Two of these separate the front compartments of each jewelry box, so the shop makes 600 a year.

It stands on the floor between the front wall and a long divider, whose bare faces are 122.4 mm apart. Both faces have an upright housing 4.2 mm wide, open at the floor and full width up to 52.8 mm. The one in the wall is 4 mm deep, the one in the long divider 1.5 mm.

Suede, 0.6 mm thick, is later glued over both faces, and a suede cover of the same thickness goes over this part. The finished top must be level with the rim, 59.4 mm above the floor. Above the housings, the suede on the two faces must pass behind this part unbroken. It carries only the sideways push of jewelry and fingers.

Nothing is screwed to this part and suede hides it, so plain MDF will do. At 4 mm thick it slides into the 4.2 mm housings, and at 58.8 mm high it leaves 0.6 mm for the cover.

Up to 52.8 mm it is 127.3 mm long. Its ends enter the wall by 3.7 mm and the long divider by 1.2 mm, each 0.3 mm short of the housing's floor, so that the ends don't hold the front wall off its place.

The top 6 mm is cut back to 120 mm. That leaves 1.2 mm to each bare face: 0.6 mm for the suede that passes there, and 0.6 mm of clearance, which the cover bridges.

The long top edges are rounded to 1 mm so that the suede folds without a sharp ridge. The board is sawn, then its shoulders are routed. Glue holds it in both housings and on the floor.

The part in OpenSCAD (millimetres):

```openscad
// Short divider.

$fn = 96;

BASE_HEIGHT = 66;
SUEDE = 0.6;
PANEL = 6;
FOLD = 1;
SAWN_PLAY = 0.6;  // round sawn pieces
BOARD = 4;
// deep in a wall and in the long divider, and stopped below the rim
HOUSING = 4;
CROSS_HOUSING = 1.5;
SHOULDER = 6;
// ring rolls that fill one compartment from front to back, and the width of their foam
ROLLS = 6;
FOAM = 20;
SQUEEZE = 1;  // a roll is that much wider than its place
ROLL_PITCH = FOAM + 2 * SUEDE - SQUEEZE;
INSIDE_H = BASE_HEIGHT - SUEDE - PANEL;
BAY_D = ROLLS * ROLL_PITCH;
DIVIDER_H = INSIDE_H - SUEDE;

span = BAY_D;

// Its shoulders stand clear of the suede, under the cover, and a tenon goes on into each housing
left = span / 2 + SUEDE + HOUSING - SAWN_PLAY / 2;
right = span / 2 + SUEDE + CROSS_HOUSING - SAWN_PLAY / 2;

module tenons() {
    translate([-left, -BOARD / 2, 0])
        cube([left + right, BOARD, DIVIDER_H - SHOULDER]);
}

module profile() {
    hull() {
        translate([-BOARD / 2, 0])
            square([BOARD, DIVIDER_H - FOLD]);
        for (side = [-1, 1])
            translate([side * (BOARD / 2 - FOLD), DIVIDER_H - FOLD])
                circle(r = FOLD);
    }
}

union() {
    rotate([90, 0, 90])
        linear_extrude(height = span - 2 * SAWN_PLAY, center = true)
            profile();
    tenons();
}
```
